- Holds a motor upright between the two strips of a quadcopter arm, and serves as a landing foot. 80 a year.
- Datum: motor axis at floor level; x toward the arm's tip.
- Motor: can 8.5 mm wide, 20 long, rear face at z 2; warm in use. Two 0.7 mm leads leave its rear toward the body. It must come out for repair.
- Strips: 0.3 thick, z 7 to 17, inner faces 5.13 from the axis, each leaning 8.5° toward the tip.
- The +y strip has two 2 mm holes, 7.2 mm toward the body, measured along the strip from its point nearest the axis (so at x -6.3), at z 9.5 and 14.5. The other strip must be free to swing away in a crash.
- Thrust: 0.32 N upward, with under 1° of tilt.
- In a 2 m fall it lands on concrete with about 8 g behind it.

Only one strip may be fastened, yet a motor hung on one thin strip would twist it by several degrees. So the foot, 12 mm wide and 7 high, has a shoulder under both strips. Thrust lifts the pair evenly, and the free strip can still slide off.

The cup above is 10.25 mm wide and just fits between the strips. It is slit down to the foot. Its top 4.5 mm are drilled to 8.3, so the 8.5 can springs it open; I expect some 10 N of grip, to be tested warm. Lower down the bore stays as printed, at 8.7, which is 0.2 over the can. Sintering can come out 0.3 small, and the foot, which is not slit, would then stop the can: try each holder with a can, and scrape a tight foot out to 8.6.

An ear 3.2 mm thick takes two 1.6 mm screws, and a ledge under it squares the holder to the strip's lower edge. The can stands on a rim, with room below for the leads, which rise through a duct on the body's side.

It is sintered upright in PA12; drops must prove its bare foot.

CAD program (build123d, mm):

```python
"""Motor holder. Origin on the floor under the motor, x toward the arm's tip.

It is screwed to one strip only, but under thrust its shoulder lifts the other too: the motor hangs between both and twists neither.
In a crash that other strip slides off the shoulder, and a rubber band from the body draws it on again."""

import math
from build123d import *

MID_Z = 12  # middle plane of case, strips, joints and motors
ROTOR_R = 70
TIP_R = 104.7  # from the quadcopter's middle to the strips' tips
STRIP_ANGLE = 8.5  # each strip leans so far toward its arm's middle line
GLASS = 0.3  # fibreglass sheet
LEAD_IN = 0.3
SCREW_PILOT = 1.2
SHORT_SCREW = 3.5
STRIP_H = 10
EAR_HOLE_AT, EAR_HOLE_PITCH = 41.5, 5
CUP_D, CUP_H, CUP_FLOOR = 10.25, 18.5, 0.8
FOOT_D, FOOT_H, SHOULDER_LEAD_IN = 12, MID_Z - STRIP_H / 2, 0.4  # both strips stand on the foot's shoulder
LEDGE_W, LEDGE_H = 0.6, 0.8  # the shoulder goes on along the ear
GRIP_D = 8.3  # the can springs the cup's rim 0.2 open, and is held with some 10 N
RELIEF_D, RELIEF_H, SEAT_RECESS = 8.7, 14, 6  # below the grip the bore stays as printed, drawn 0.2 over the can; room for the leads under it
CUP_SLIT, CUP_SLIT_ANGLE = 1.5, -130
EAR_T, EAR_END_AT, EAR_CORNER = SHORT_SCREW - GLASS, 43.7, 1
DUCT_W, DUCT_R, DUCT_H, DUCT_WALL = 3.6, 7.3, 5.5, 0.9
MOTOR_L = 20
SIN, COS = math.sin(math.radians(STRIP_ANGLE)), math.cos(math.radians(STRIP_ANGLE))
MOTOR_SEAT = MID_Z - MOTOR_L / 2
MOTOR_AT = (TIP_R - ROTOR_R) * COS  # station of the motor's axis
UP = (Align.CENTER, Align.CENTER, Align.MIN)


def arm(n):
    """x along arm n, from the middle of the floor."""
    return Rot(0, 0, 90 * n - 45)


def strip(n, side):
    """x from arm n's tip along a strip's inner face, z outward. Side 1 (+y) is screwed to the holder, side -1 is free."""
    return arm(n) * Plane((TIP_R, 0, MID_Z), (-COS, side * SIN, 0), (SIN, side * COS, 0)).location


def ear_face():
    """The face of a holder's ear that lies on its strip, seen from that holder."""
    return Plane(Pos(-ROTOR_R, 0, 0) * arm(1).inverse() * strip(1, 1))


with BuildPart() as holder:
    Cylinder(FOOT_D / 2, FOOT_H, align=UP)
    chamfer(holder.edges().group_by(Axis.Z)[-1], SHOULDER_LEAD_IN)
    with BuildSketch(), Locations((-DUCT_R / 2, 0)):
        RectangleRounded(DUCT_R, DUCT_W, DUCT_WALL)
    extrude(amount=DUCT_H)
    chamfer(holder.faces().sort_by(Axis.Z)[0].edges(), LEAD_IN)
    Cylinder(CUP_D / 2, CUP_H, align=UP)
    # the ear for the strip, and the ledge that squares the holder to the strip's lower edge
    with BuildSketch(ear_face()):
        with Locations((MOTOR_AT, 0)):
            Rectangle(EAR_END_AT - MOTOR_AT, STRIP_H, align=(Align.MIN, Align.CENTER))
        fillet(vertices().group_by(Axis.X)[-1].sort_by(Axis.Y)[-1], EAR_CORNER)
        with Locations((EAR_HOLE_AT, 0)), GridLocations(0, EAR_HOLE_PITCH, 1, 2):
            Circle(SCREW_PILOT / 2, mode=Mode.SUBTRACT)
    extrude(amount=-EAR_T)
    with Locations(ear_face().location * Pos(MOTOR_AT, -STRIP_H / 2, LEDGE_W)):
        Box(EAR_END_AT - MOTOR_AT, LEDGE_H, LEDGE_W + EAR_T, align=(Align.MIN, Align.MAX, Align.MAX))
    # the cup is slit down to the foot; that stays closed, and makes it a stiff collet
    with Locations((0, 0, CUP_H)):
        CounterSinkHole(GRIP_D / 2, GRIP_D / 2 + LEAD_IN, CUP_H - MOTOR_SEAT, 60)
        Hole(SEAT_RECESS / 2, CUP_H - CUP_FLOOR)
    with Locations((0, 0, MOTOR_SEAT)):
        Cylinder(RELIEF_D / 2, RELIEF_H - MOTOR_SEAT, align=UP, mode=Mode.SUBTRACT)
    with BuildSketch(Plane.YZ.rotated((0, 0, CUP_SLIT_ANGLE))), Locations((0, CUP_H)):
        SlotOverall(2 * (CUP_H - FOOT_H), CUP_SLIT, rotation=90)
    extrude(amount=FOOT_D, mode=Mode.SUBTRACT)
    # the leads' way from under the can, up the duct
    with Locations((0, 0, CUP_FLOOR)):
        Box(DUCT_R - DUCT_WALL, DUCT_W - 2 * DUCT_WALL, FOOT_H - CUP_FLOOR, align=(Align.MAX, Align.CENTER, Align.MIN), mode=Mode.SUBTRACT)

result = holder.part
```
